A vacuum chamber has a sloping aluminium floor. A short vertical neck leads from a hole in that floor down to a connector flange.

Datum: the port's axis, with zero height at the floor of the flange's socket.
- Flange socket: 156.4 mm diameter, 3 mm deep, welded all round.
- Chamber floor: a vertical hole of 156.4 mm. Its upper surface is a cone about the chamber's vertical axis, which lies 302 mm from the port's; it crosses the port's axis at 51.4 mm and rises outward at 20°. It is welded from inside.
- Clear passage for plugs and cables: at least 130 mm.
- Vacuum inside, 0.1 MPa outside; flange, cover plate and connectors hang on it, under 2 kg.
- Quantity: one.

The neck is a piece of 6061 tube, 156 mm outside, which leaves 0.2 mm all round in both holes for the weld. Aluminium is needed to weld to the floor.

A 4 mm wall leaves a 148 mm passage. Pressure hardly loads it: 0.1 · 78 / 4 = 2 MPa. The wall is there for the welds, which need enough metal not to burn through.

Tube of 156 × 4 mm is not a stock size, so a heavier one, such as 6½ inch with a ½ inch wall, is first turned and bored to it. Two saw cuts then make the piece. The lower end is square and stands in the flange's socket. The upper end is mitred at 20°, the floor's slope. On the axis the tube is 59.4 mm long and stands 8 mm above the floor's surface, to give the inside weld a wall to run against.

At the tube's two sides that wall is lower. The cut is flat and the floor is a cone: there the floor lies √(302² + 78²) − 302 = 9.9 mm further from the chamber's axis, and so 9.9 · tan 20° = 3.6 mm higher. With 5 mm on the axis, only 1.4 mm of tube would stand proud there, too little for a fillet weld on a 4 mm wall. With 8 mm, over 4 mm stands proud all the way round.

CAD program (build123d, mm):

```python
"""Port neck."""

import math
from build123d import *

FLOOR_Z, FLOOR_R, KNUCKLE_R, KNUCKLE_Z = 20, 130, 400, 118
DISH_SLOPE = math.degrees(math.atan2(KNUCKLE_Z - FLOOR_Z, KNUCKLE_R - FLOOR_R))
PORT_R = 302
PORT_D = 156
PORT_WALL = 4
PORT_PROUD = 8  # on the axis; the conical floor leaves just over 4 of it at the tube's sides
PORT_TOP = FLOOR_Z + (PORT_R - FLOOR_R) * math.tan(math.radians(DISH_SLOPE)) + PORT_PROUD
PORT_FLANGE_Z = 24
PORT_FLANGE_T = 10
PORT_SOCKET = 3
NECK_H = PORT_TOP - PORT_FLANGE_Z - PORT_FLANGE_T + PORT_SOCKET

with BuildPart() as neck:
    with BuildSketch():
        Circle(PORT_D / 2)
        Circle(PORT_D / 2 - PORT_WALL, mode=Mode.SUBTRACT)
    extrude(amount=2 * NECK_H)
    split(bisect_by=Plane(Pos(0, 0, NECK_H) * Rot(0, -DISH_SLOPE, 0)), keep=Keep.BOTTOM)

result = neck.part
```
